- This is the fixed electrode of a condenser capsule. The moving film lies 0.05 mm in front of it.
- A spacer ring, 25 mm inside and 29.9 mm outside, rests on its front face. The film is free inside the 25 mm.
- It sits in an insulating cup with a 27.7 mm bore, on a ledge that starts at 24 mm diameter. A spring presses the stack together with 85 N.
- The cup has a 4.2 mm hole in the middle. Its outer face is 3 mm behind the ledge. A solder tag is fixed there with an M2 × 4 screw, and no plastic may be clamped under the tag.
- Charged to about 35 V; at least 60 pF to the film.
- Air must pass through to a damping pad behind.
- 4,000 a year.

With a gap of only 0.05 mm, flatness comes first. The plate is turned from free-machining brass, 27.5 mm across and 3 mm thick, and its front is lapped after drilling. That gives the spacer a flat land 1.25 mm wide all round.

Thirty-six holes of 1.5 mm lie in rings of 6, 12 and 18, at radii of 4.5, 7.5 and 10.5 mm. They let air through over the whole film yet take only 13% of its area. A 1.6 mm tapping hole also runs through the middle. The 425 mm² left gives 0.00885 pF/mm × 425 / 0.05 = 75 pF.

A 4 mm terminal is turned in one piece with the plate. It is 3.5 mm long, so it stands 0.5 mm out of the cup and the tag clamps on brass. Its M2 thread is 5 mm deep, enough for the 4 mm screw. The back edge is chamfered to enter the cup.

The part in FreeCAD (millimetres):

```python
"""Backplate."""

import math

import FreeCAD as App
import Part
from FreeCAD import Vector

EDGE = 0.3
PLATE_D, PLATE_T, PLATE_HOLE_D, PLATE_HOLES = 27.5, 3, 1.5, ((4.5, 6), (7.5, 12), (10.5, 18))
TERMINAL_D = 4
TERMINAL_L = 3.5
TERMINAL_TAP = 5

plate = Part.makeCylinder(PLATE_D / 2, PLATE_T)
plate = plate.makeChamfer(EDGE, [e for e in plate.Edges if e.CenterOfMass.z < EDGE])

# it stands out of the insulator, so the tag is clamped on brass
end = Vector(0, 0, -TERMINAL_L)
plate = plate.fuse(Part.makeCylinder(TERMINAL_D / 2, TERMINAL_L, end))
plate = plate.cut(Part.makeCylinder(1.6 / 2, TERMINAL_L + PLATE_T, end))
plate = plate.cut(Part.makeCylinder(2 / 2, TERMINAL_TAP, end))  # M2

holes = []
for r, count in PLATE_HOLES:
    for i in range(count):
        a = 2 * math.pi * i / count
        holes.append(Part.makeCylinder(PLATE_HOLE_D / 2, PLATE_T, Vector(r * math.cos(a), r * math.sin(a), 0)))
plate = plate.cut(holes)

result = plate.removeSplitter()
Part.show(result)
```
